- Closes the rear of a flat disc motor and carries its rear bearing, rear magnets and brake.
- Datum: the housing's end face. Inward is plus. The housing is bored 160 mm and is 182 mm outside.
- Steel flux ring, 158 × 72 mm, seats at +6. It has four M4 screws and two 4 mm dowels on a 56 mm radius. The magnets pull the cover inward with about 4 kN, also while it is being fitted.
- Bearing 6002 (32 mm outside, 9 wide) lies from +9 to 0. Its outer ring must slide, under a wave washer 1 mm high.
- Brake, 70 mm outside with a 39 mm bore, has its rear face at +1 and three M3 threads on a 23 mm radius. Its leads leave downward to radius 85.
- A rotating 52 mm flange starts at -5.
- A rating plate, 44 × 21 mm, goes on the rear face above this flange. Its two 2 × 4 mm drive screws sit 37 mm apart, 42 mm above the axis.
- Indoors. 15 a year.

The bearing, the brake and the housing's bore must share one axis, so the cover is turned from 6061, with spigot, brake pilot and bearing seat cut in one chucking. The spigot is 159.94 mm for the 160 bore.

The flux ring needs a stiff wall behind it, and 10 mm gives that. The brake would stand too far into the motor on this wall, so it sinks 5 mm into a turned recess. The boss left in the middle does two jobs: its outside, 38.8 mm, centres the brake, and its inside holds the bearing. The seat is 32.02 mm, so the outer ring slides, and 10 mm deep for bearing and washer.

Six M3 screws on an 85 mm radius close the cover. They could not control 4 kN during fitting, so three M5 threads hold the cover to a press ram. The brake's screws are countersunk, because the rotating flange passes 1 mm behind the rear face.

The part in FreeCAD (millimetres):

```python
"""Motor cover. z = 0 is the inner end of the boss, 9 inward of the housing's end face; z runs outward, to the rear face at 13, and y is up."""

import FreeCAD as App
import Part
from FreeCAD import Vector
from math import cos, radians, sin

IN = 25.4
LEAD = 0.3  # lead-in chamfer of bores and shaft ends
PITCH = {3: 0.5, 4: 0.7, 5: 0.8, 6: 1.0, 8: 1.25, 10: 1.5}
CLEAR = {3: 3.4, 4: 4.5, 5: 5.5, 6: 6.6, 8: 9.0}
MOTOR_D = 182
COVER_RIM, COVER_EDGE = 4, 1.5
COVER_SCREW_R, COVER_SCREWS = 85, 6
PLATE_UP = 42
RIVET_X, RIVET_D, RIVET_L = 18.5, 2, 4
MOTOR_WALL = 10
CHAMBER_D = 160
PILOT_H = 3
LIP_D = 26
JACK_R, JACK_ANGLES = 23, (90, 210, 330)  # three M5 hold the cover on a press's ram against the magnets' pull of 4 kN
MOTOR_BEARING = (15, 32, 9, 20.4)  # 6002 with C3 clearance: bore, outside, width, inner ring
WAVE_GAP = 1
POLES = 8
FLUX_R, FLUX_DOWEL_ANGLES = 56, (0, 180)
FLUX_SCREW_ANGLES = [90 * k + 180 / POLES for k in range(4)]  # under the middles of poles, where the ring carries least flux
FLUX_DOWEL_D = 4
FLUX_DOWEL_IN = 5
BRAKE_D = 70
BRAKE_BORE = 39
BRAKE_SCREW_ANGLES = (30, 150, 270)
BRAKE_SINK = 5  # into the cover
WAY_R = 85
WAY_W = IN / 4
SLIP = 0.02
SPIGOT_PLAY = 0.06
TIGHT = 0.02


def polar(r, angles):
    return [(r * cos(radians(a)), r * sin(radians(a))) for a in angles]


def both(x, *rest):
    return [(-x, *rest), (x, *rest)]


def drilled(thread, engaged):
    """Depth of a blind tapped hole for a screw that goes in so far."""
    return round(engaged + 3.5 * PITCH[thread], 1)


def stepped(start, *steps, edge=LEAD):
    """Profile (diameter, z) of a row of cylinders (diameter, end), with the outer corners chamfered, but for those of small steps."""
    points, sizes = [], [0, *(d for d, _ in steps), 0]
    for k, (d, end) in enumerate(steps):
        points += [(d - 2 * edge, start), (d, start + edge)] if d > sizes[k] + 3 * edge else [(d, start)]
        points += [(d, end - edge), (d - 2 * edge, end)] if d > sizes[k + 2] + 3 * edge else [(d, end)]
        start = end
    return points


def lathe_section(outside, inside):
    """Half section of a round piece; both profiles are (diameter, z) with z rising."""
    points = [Vector(d / 2, 0, z) for d, z in [*outside, *reversed(inside)]]
    return Part.Face(Part.makePolygon([*points, points[0]]))


def bores(d, depth, places, z):
    """Cylinders that rise from z at each of the places (x, y)."""
    return [Part.makeCylinder(d / 2, depth, Vector(x, y, z)) for x, y in places]


COVER_HOLES = polar(COVER_SCREW_R, [360 * k / COVER_SCREWS for k in range(COVER_SCREWS)])
FLUX_SCREWS = polar(FLUX_R, FLUX_SCREW_ANGLES)
FLUX_DOWELS = polar(FLUX_R, FLUX_DOWEL_ANGLES)
FLUX_HOLE_DEPTH = drilled(4, 6)
COVER_L = PILOT_H + MOTOR_WALL
COVER_SEAT, COVER_SEAT_D = MOTOR_BEARING[2] + WAVE_GAP, MOTOR_BEARING[1] + SLIP  # the rear bearing slides under its wave washer
BRAKE_FLOOR, BRAKE_PILOT_D, BRAKE_ROOM_D = PILOT_H + BRAKE_SINK, BRAKE_BORE - 0.2, BRAKE_D + 1
JACK_HOLES, BRAKE_SCREWS, BRAKE_SCREW_SINK = polar(JACK_R, JACK_ANGLES), polar(JACK_R, BRAKE_SCREW_ANGLES), 1.8
COVER_FLUX_SCREWS, PLATE_RIVETS, RIVET_HOLE = [(-x, y) for x, y in FLUX_SCREWS], both(RIVET_X, PLATE_UP), (RIVET_D - 0.05, RIVET_L + 1)
COVER_OUTSIDE = [*stepped(0, (BRAKE_PILOT_D, PILOT_H), (CHAMBER_D - SPIGOT_PLAY, COVER_L - COVER_RIM), (MOTOR_D, COVER_L))[:-2], (MOTOR_D, COVER_L - COVER_EDGE), (MOTOR_D - 2 * COVER_EDGE, COVER_L)]
COVER_INSIDE = [(COVER_SEAT_D + 2 * LEAD, 0), (COVER_SEAT_D, LEAD), (COVER_SEAT_D, COVER_SEAT), (LIP_D, COVER_SEAT), (LIP_D, COVER_L)]

cover = lathe_section(COVER_OUTSIDE, COVER_INSIDE).revolve(Vector(0, 0, 0), Vector(0, 0, 1), 360)

# room for the brake around the boss, and the way out for its wires
base = Vector(0, 0, BRAKE_FLOOR - BRAKE_SINK)
room = Part.makeCylinder(BRAKE_ROOM_D / 2, BRAKE_SINK, base)
way = Part.makeBox(WAY_W, WAY_R, BRAKE_SINK, base + Vector(-WAY_W / 2, -WAY_R, 0))
pilot = Part.makeCylinder(BRAKE_PILOT_D / 2, BRAKE_SINK, base)
cover = cover.cut(room.fuse(way).cut(pilot)).removeSplitter()

holes = bores(CLEAR[3], COVER_L, COVER_HOLES, 0)
holes += bores(5, COVER_L, JACK_HOLES, 0)
holes += bores(CLEAR[3], COVER_L, BRAKE_SCREWS, 0)
holes += [
    Part.makeCone(CLEAR[3] / 2, CLEAR[3] / 2 + BRAKE_SCREW_SINK, BRAKE_SCREW_SINK, Vector(x, y, COVER_L - BRAKE_SCREW_SINK))
    for x, y in BRAKE_SCREWS
]
holes += bores(*RIVET_HOLE, PLATE_RIVETS, COVER_L - RIVET_HOLE[1])
holes += bores(4, FLUX_HOLE_DEPTH, COVER_FLUX_SCREWS, PILOT_H)
holes += bores(FLUX_DOWEL_D - TIGHT, FLUX_DOWEL_IN, FLUX_DOWELS, PILOT_H)
for hole in holes:
    cover = cover.cut(hole)

result = cover.removeSplitter()
Part.show(result)
```
